Inside a robot's telescopic mast, this block joins the lift nut to the moving column and guides that column's lower end. All places are from the screw's axis, y to the rear. The fixed aluminium column around it has a 100 mm square bore, which strays by 0.3; in each corner of the bore stands a round screw boss of 9.4 mm, centred at x and y ±47.5. Four acetal pads, 48 x 13 x 5 with round ends, run on its walls, backed by shims of 0.3 to 0.8, for 0.05 to 0.15 of play across each pair. The moving column, 94 square, stands on top with M5 threads at ±39. The nut has a 24 mm body and a 46 mm flange below, with four holes on a 35 circle. A fixed 18 mm conduit passes at y -33.5. Two stop posts meet the underside at x ±43, and a 6 x 3 magnet faces the rear wall at x 31, 10 below the moving column. The nut pushes with 600 N at most, and the pads take 100 N sideways. Temperature varies by 35 K; 100 a year.

Play of 0.05 to 0.15 mm must survive 35 K. A block all of acetal would grow about 0.3 mm more than the column's bore and jam. An aluminium block with two 5 mm pads across it changes by only 0.03, so I mill it from 6061 plate, 20 mm thick.

It is 98.4 mm across, 0.8 clear of each wall. The pad pockets are 6 mm wide and open at the top and outward, so a pad and its shim drop in and the moving column's end shuts them in. With a 0.5 shim the pads stand 0.75 proud. The corners are cut by 12 mm, which clears the fixed column's screw bosses by 1.4.

The nut's body passes a 25 mm bore, and its screws take M5 threads in the block. The column's screws come from below, with their heads sunk 6 mm. The conduit's hole is 20 mm. It leaves a wall of only 0.95 mm to the front pad's pocket, which I accept because the 48 mm pad also bears on either side of it.

The model, in FreeCAD:

```python
"""Slide block."""

from math import cos, radians, sin
import FreeCAD as App
import Part
from FreeCAD import Vector

CLEAR = {1.6: 1.8, 3: 3.4, 4: 4.5, 5: 5.5, 6: 6.6, 8: 9}
SINK = {1.6: 3.4, 4: 7.5, 5: 9}
SINK_DEPTH = 6
OUTER_W = 106
PROFILE_WALL = 3
INNER_PORT = 39
SLIDE_T = 20
SLIDE_CHAMFER = 12
MAGNET_SEAT = (6.1, 3.2)
GLIDE, GLIDE_ROOM, SLIDE_PLAY, GUIDE_GAP = (48, 5, 13), 0.2, 0.05, 0.8
SHIM_T = 0.5
GLIDE_POCKET = (GLIDE[0] + GLIDE_ROOM, GLIDE[1] + 2 * SHIM_T)
COLUMN_BORE, GLIDE_DEPTH = OUTER_W - 2 * PROFILE_WALL, GLIDE[2] + GLIDE_ROOM
SLIDE_BACK = COLUMN_BORE / 2 - GUIDE_GAP
SLIDE_GLIDES = (COLUMN_BORE - GLIDE[1]) / 2 - SLIDE_PLAY
NUT_D = 24
NUT_PCD = 35
MAGNET_Z = 10
REED_X = 31
CONDUIT_AT = (0, -33.5)
CONDUIT_PORT = 20


def corners(x, y):
    return [(-x, -y), (x, -y), (x, y), (-x, y)]


def polar(r, angle):
    return r * cos(radians(angle)), r * sin(radians(angle))


def circle_of(d, count, start=0):
    return [polar(d / 2, start + 360 * k / count) for k in range(count)]


UP = Vector(0, 0, 1)


def glides(out):
    """Places on the column's four sides."""
    return [App.Placement(Vector(), App.Rotation(UP, 90 * k))
            * App.Placement(Vector(0, out, 0), App.Rotation()) for k in range(4)]


def prism(outline, z0, z1, r=0):
    points = [Vector(x, y, z0) for x, y in outline]
    wire = Part.makePolygon(points + points[:1])
    solid = Part.Face(wire).extrude(UP * (z1 - z0))
    if r:
        upright = [e for e in solid.Edges if e.BoundBox.ZLength > (z1 - z0) / 2]
        solid = solid.makeFillet(r, upright)
    return solid


def hole(shape, d, z0, z1, at=((0, 0),)):
    return shape.cut([Part.makeCylinder(d / 2, z1 - z0, Vector(x, y, z0)) for x, y in at])


def glide_pockets(shape, out, z):
    length, width = GLIDE_POCKET
    r = width / 2
    h = length / 2 - r
    wire = Part.Wire([
        Part.LineSegment(Vector(-h, -r, z), Vector(h, -r, z)).toShape(),
        Part.Arc(Vector(h, -r, z), Vector(h + r, 0, z), Vector(h, r, z)).toShape(),
        Part.LineSegment(Vector(h, r, z), Vector(-h, r, z)).toShape(),
        Part.Arc(Vector(-h, r, z), Vector(-h - r, 0, z), Vector(-h, -r, z)).toShape(),
    ])
    pocket = Part.Face(wire).extrude(UP * GLIDE_DEPTH)
    return shape.cut([pocket.transformed(place.toMatrix()) for place in glides(out)])


def octagon(w, cut, shift=0):
    """A square with cut corners, shifted toward the left and the front."""
    a, b = w / 2, w / 2 - cut
    return [(x + shift, y - shift) for x, y in ((a, -b), (a, b), (b, a), (-b, a), (-a, b), (-a, -b), (-b, -a), (b, -a))]


block = prism(octagon(2 * SLIDE_BACK, SLIDE_CHAMFER), 0, SLIDE_T, 2)
block = glide_pockets(block, SLIDE_GLIDES, SLIDE_T - GLIDE_DEPTH)
block = hole(block, NUT_D + 1, 0, SLIDE_T)
block = hole(block, 5, 0, SLIDE_T, circle_of(NUT_PCD, 4, 45))
block = hole(block, CLEAR[5], 0, SLIDE_T, corners(INNER_PORT, INNER_PORT))
block = hole(block, SINK[5], 0, SINK_DEPTH, corners(INNER_PORT, INNER_PORT))
block = hole(block, CONDUIT_PORT, 0, SLIDE_T, [CONDUIT_AT])
block = block.cut(Part.makeCylinder(MAGNET_SEAT[0] / 2, MAGNET_SEAT[1],
                                    Vector(REED_X, SLIDE_BACK, MAGNET_Z), Vector(0, -1, 0)))

result = block.removeSplitter()
Part.show(result)
```
